In a door lever's fixed hub, this bearing carries the lever's neck through 60° each way for 200,000 operations, and it also keeps the lever's tubular spindle from being pushed inward. Heights are from the door's face: the hub's recess is 25.2 mm wide at its mouth, at 21.5 mm, narrows by 1° a side, and offers two opposite rests at 15.4 mm, each 25° wide; the neck is 22.8 mm across and ends at 17.0 mm in a rim 0.66 mm wide, since its bore flares all round there to press in the lever's catch; the spindle is 17.8 mm outside and 15.4 mm inside, with two opposite slots 31° wide that come up from below and end at 16.85 mm in R2 corners. A person leaning on the lever gives 300 N inward and up to 630 N sideways, the room may be damp, and 400,000 are needed a year.

A greased plastic ring between hub and neck runs quietly and doesn't rust, so I mould it in acetal. It is a cup: a wall about 1 mm thick round the neck, and a floor from 15.4 to 16.85 mm that takes the thrust. The neck's end has 0.15 mm of play above the floor.

The outside has 0.1 mm a side in the hub, and the bores have 0.06 mm a side on neck and spindle. Two keys, 25° wide, reach into the spindle's slots and follow their round ends. They make the ring turn with the spindle, and the slot ends land on them when the spindle is pushed.

The push comes on the lever's arm, to one side of the neck, so it can land on one rest alone: 300 N over about 16 mm² is 19 MPa under the floor, and acetal yields at about 65 MPa. On top, the neck's rim covers only about 3.2 mm² over that rest, which is 94 MPa, so the rim dents the floor. The lever must change: its bore should flare only where the catch's nose goes in, on the side away from the arm. Over the loaded rest the rim is then about 1.1 mm wide, outside the groove for the catch's tail, and 300 N over 5.2 mm² is 58 MPa. Sideways, 630 N over 23 x 4.5 mm is 6 MPa. The inside corner between wall and floor is sharp, which I accept at these stresses.

CAD program (OpenSCAD, mm):

```openscad
// Bushing.

$fn = 96;

// play on each side of what slides or turns, and of what carries a lever
PLAY = 0.15;
FIT = 0.06;
DRAFT = 1;
LONG_DRAFT = 0.6;
ROSE_H = 29;
NECK_R = 11.5;
NECK_Z = 17;
HUB_END = 21.5;
HUB_BORE = 18;
ARBOR_R = 10.3;
BUSH_Z = 15.4;
BUSH_R = 12.5;
SPINDLE_PLAY = 0.1;  // on each side: the spindle is not ground, and the screws close the hub's bore a little
SPINDLE_R = HUB_BORE / 2 - SPINDLE_PLAY;
SPINDLE_T = 1.2;
KEY_HALF = 15.5;
SLOT_R = 2;  // the spindle's key slots end round, since a corner would crack its hard case
BUSH_KEY_HALF = 12.5;
DRIVER_Z = -4.8;
THRUST_Z = NECK_Z - PLAY;
SPINDLE_BORE = SPINDLE_R - SPINDLE_T;
eps = 0.01;

function slope(height, angle = DRAFT) = height * tan(angle);

// Part of a ring, between two radii and half an angle to each side of +x, from z0 to z1.
module sector(r0, r1, half, z0, z1) {
    rotate([0, 0, -half])
        rotate_extrude(angle = 2 * half)
            polygon([[r0, z0], [r1, z0], [r1, z1], [r0, z1]]);
}

// A round boss or core from z0 to z1, narrowing by the draft angle.
module pin(r, z0, z1, taper = 0) {
    rotate_extrude()
        polygon([[0, z0], [r, z0], [r - slope(abs(z1 - z0), taper), z1], [0, z1]]);
}

// A slot in the spindle's wall, from its mouth to its round end.
module key_slot(mouth, end) {
    // each side is a radial plane that rounds into the end
    intersection_for(side = [0, 1])
        mirror([0, side, 0])
            rotate([0, 0, KEY_HALF])
                rotate([90, 0, 90])
                    linear_extrude(ARBOR_R)
                        polygon([
                            [-ARBOR_R, mouth],
                            [0, mouth],
                            for (a = [0 : 360 / $fn : 90])
                                [SLOT_R * (cos(a) - 1), end + SLOT_R * (sin(a) - 1)],
                            [-ARBOR_R, end]
                        ]);
}

module key() {
    intersection() {
        sector(SPINDLE_BORE, SPINDLE_R + 1, BUSH_KEY_HALF, BUSH_Z, THRUST_Z);
        key_slot(DRIVER_Z, THRUST_Z);
    }
}

module bushing() {
    difference() {
        pin(BUSH_R, HUB_END, BUSH_Z, DRAFT);
        pin(NECK_R + FIT, ROSE_H + 1, THRUST_Z, LONG_DRAFT);
        translate([0, 0, BUSH_Z - eps])
            cylinder(r = SPINDLE_R + FIT, h = HUB_END - BUSH_Z + 2 * eps);
    }

    // two keys lie under the ends of the spindle's slots, so that it can't be pushed in
    for (angle = [90, 270])
        rotate([0, 0, angle])
            key();
}

bushing();
```
